- Closes the end of a steel box beam that carries a large ceiling-hung monitor, and holds one end of the tube that guards the screen.
- Datum: the middle of the beam's end.
- The beam is 120 mm deep and 80 mm high outside, with an 8 mm wall and 10 mm corner radii.
- The guard is a steel tube, 32 mm outside and 28 mm inside, square to the end and 20 mm from the middle toward the screen.
- A 200 N push on the guard's lower bar reaches each end as about 90 Nm of twist and 34 Nm of bending.
- The joined frame is coated and baked at about 200 °C. The guard has no other opening; the beam is vented.
- Visible, wiped. 800 a year.

Everything that meets here is steel and gets welded, so the cap is a 5 mm plate of S355.

I make it 114 × 74 mm with 8 mm corners, 3 mm smaller than the beam all round. It still covers most of the 8 mm wall, and the step holds a fillet weld that needn't be ground flush. The guard's bending, 34 Nm, arrives round the tube's wall as a pull and a push of roughly 1.4 kN, some 24 mm apart, which the plate hands on to the beam's walls.

In a guard sealed at both ends, air heated by the torch would blow through the last weld before it sets. In the oven, at some 0.6 bar, it would leak through any pore and blister the coat. A 10 mm hole in line with the tube's centre lets the air out into the beam, and the joint hides it afterwards. The outline is cut by laser and the hole is drilled.

The part in build123d (millimetres):

```python
"""Yoke cap. The middle of the beam's end is at (0, 0, -435); z is up, the screen lies toward -x, and the plate stands out toward -y."""

import math
from build123d import *

RAIL_Z = 2670  # underside of the ceiling rails, over the floor
RAIL_H = 120
X, Y, Z = Vector(1, 0, 0), Vector(0, 1, 0), Vector(0, 0, 1)
HIGH = (Align.CENTER, Align.CENTER, Align.MAX)


def at(point, up=Z, along=None):
    """A place at a point, with its z axis toward up and its x axis along."""
    up = Vector(up).normalized()
    return Location(Plane(origin=point, z_dir=up, x_dir=along or (X if abs(up.X) < 1e-6 else Z.cross(up).normalized())))


class Via(tuple):
    """In an outline: the point that an arc passes between two corners."""


def outline(*corners):
    """A face through corners (u, v) or (u, v, radius)."""
    nodes = []
    for before, here, after in zip(corners[-1:] + corners[:-1], corners, corners[1:] + corners[:1]):
        if len(here) == 2:
            nodes.append(here)
            continue
        p = Vector(here[:2])
        a, b = (Vector(before[:2]) - p).normalized(), (Vector(after[:2]) - p).normalized()
        half = math.radians(a.get_angle(b)) / 2
        reach, middle = here[2] / math.tan(half), p + (a + b).normalized() * here[2] * (1 / math.sin(half) - 1)
        nodes += [tuple(p + a * reach)[:2], Via(tuple(middle)[:2]), tuple(p + b * reach)[:2]]
    if sum(p[0] * q[1] - q[0] * p[1] for p, q in zip(nodes, nodes[1:] + nodes[:1])) < 0:
        nodes.reverse()
    edges = []
    for p, q, r in zip(nodes, nodes[1:] + nodes[:1], nodes[2:] + nodes[:2]):
        if isinstance(q, Via):
            edges.append(Edge.make_three_point_arc(tuple(p), tuple(q), tuple(r)))
        elif not isinstance(p, Via) and math.dist(p, q) > 1e-6:
            edges.append(Edge.make_line(p, q))
    return Face(Wire(edges))


def rounded(u0, u1, v0, v1, r=0):
    return outline(*[(u, v, r) if r else (u, v) for u, v in ((u0, v0), (u1, v0), (u1, v1), (u0, v1))])


def slab(plane, face, start, end, mode=Mode.ADD):
    """Extrudes a face on a plane, between two heights."""
    return extrude(plane.offset(start) * face, amount=end - start, dir=plane.z_dir, mode=mode)


def bore(places, d, depth):
    """Holes that go down from places."""
    with Locations(*(places if isinstance(places, list) else [places])):
        Cylinder(d / 2, depth, align=HIGH, mode=Mode.SUBTRACT)


BRIDGE_Z = RAIL_Z - 20 - RAIL_H
MONITOR_H = 800
MONITOR_Z = 1645 - BRIDGE_Z
YOKE_Z = MONITOR_Z + MONITOR_H / 2 + 10
YOKE_W = 120
YOKE_H = 80
YOKE_TOP = YOKE_Z + YOKE_H
GUARD_X = -20

with BuildPart() as cap:
    slab(Plane.XZ, rounded(3 - YOKE_W / 2, YOKE_W / 2 - 3, YOKE_Z + 3, YOKE_TOP - 3, 8), 0, 5)
    bore(at((GUARD_X, 0, YOKE_Z + YOKE_H / 2), Y), 10, 5)  # vents the guard

result = cap.part
```
